Two glass syringes, a water valve and the line to a pipetting needle must meet in one block. Bubbles ruin small doses, so the technician should be able to see them, and flushing must sweep them out.

Put x 0 midway between the syringes and z 0 on the aluminium frame's top. The syringes come from below at x ±25, y −16. On top, the valve, 18 mm square, goes above the left syringe and the needle's line above the right one. All four have 1/4-28 flat-bottom stubs, the last 2 mm plain and 5 mm across; each must seal at its tip. From shoulder to tip they measure 6.5 mm, the line's 10. The frame has M4 nuts at x ±8, y 17 and lies behind y −3.

The liquid is water at up to 4 bar. Make 200 a year.

Clear acrylic shows bubbles and suits plain water. At 200 a year the block is milled from plate: 64 × 52 × 21 mm. Milling leaves acrylic matt, so the front face is then polished clear for a view of the gallery.

Each port is 6 mm deep with a flat floor, so even the 6.5 mm stubs seal on their tips while their shoulders stay 0.5 mm clear. Opposed ports leave 9 mm between their floors. A 2.6 mm gallery runs through the middle of that, with 3.2 mm of acrylic above and below.

Risers of 1.5 mm join all four ports to the gallery. Water enters above one syringe and leaves above the other, so a flush sweeps the whole length between them. The gallery is drilled right through from both ends; the open ends are plugged up to the risers, so that no pocket stays there.

Two 4.5 mm holes at x ±8, y 17 take the frame's M4 screws. The ports overhang the frame's front, where the syringes hang.

The model, in CadQuery:

```python
"""Valve block. Water comes in over the left syringe and leaves for the needle over the right one, so each flush sweeps the whole gallery and both syringes' bubbles out.
The plugs reach to the risers. All four stubs seal on the ports' flat floors, with their shoulders clear."""

import cadquery as cq

UP = 1
DOWN = -1
CLEAR = {2.5: 2.9, 3: 3.4, 4: 4.5, 5: 5.5, 6: 6.6}

SYRINGE_X = (-25, 25)
BARREL_Y = -16
BLOCK_X, BLOCK_Y, BLOCK_H, BLOCK_SCREWS = 32, (-26, 26), 21, [(-8, 17), (8, 17)]
PORT = 6.35
PORT_CORE = 5.5
PORT_THREAD = 4.6
PORT_FLOOR = 6
RISER_D = 1.5
GALLERY_D = 2.6


def drill(plane, spots, d, depth):
    """Holes from these points along the plane's normal, or against it if depth is negative."""
    return plane.pushPoints(spots).circle(d / 2).extrude(depth)


part = (
    cq.Workplane("XY")
    .box(2 * BLOCK_X, BLOCK_Y[1] - BLOCK_Y[0], BLOCK_H, centered=(True, True, False))
    .edges("|Z")
    .fillet(2)
)

for z, way in ((0, UP), (BLOCK_H, DOWN)):
    for d, depth in ((PORT, PORT_THREAD), (PORT_CORE, PORT_FLOOR), (RISER_D, BLOCK_H / 2)):
        face = cq.Workplane("XY", origin=(0, 0, z))
        part = part.cut(drill(face, [(x, BARREL_Y) for x in SYRINGE_X], d, way * depth))

side = cq.Workplane("YZ", origin=(-BLOCK_X, 0, 0))
part = part.cut(drill(side, [(BARREL_Y, BLOCK_H / 2)], GALLERY_D, 2 * BLOCK_X))
part = part.cut(drill(cq.Workplane("XY"), BLOCK_SCREWS, CLEAR[4], BLOCK_H))

result = part
```
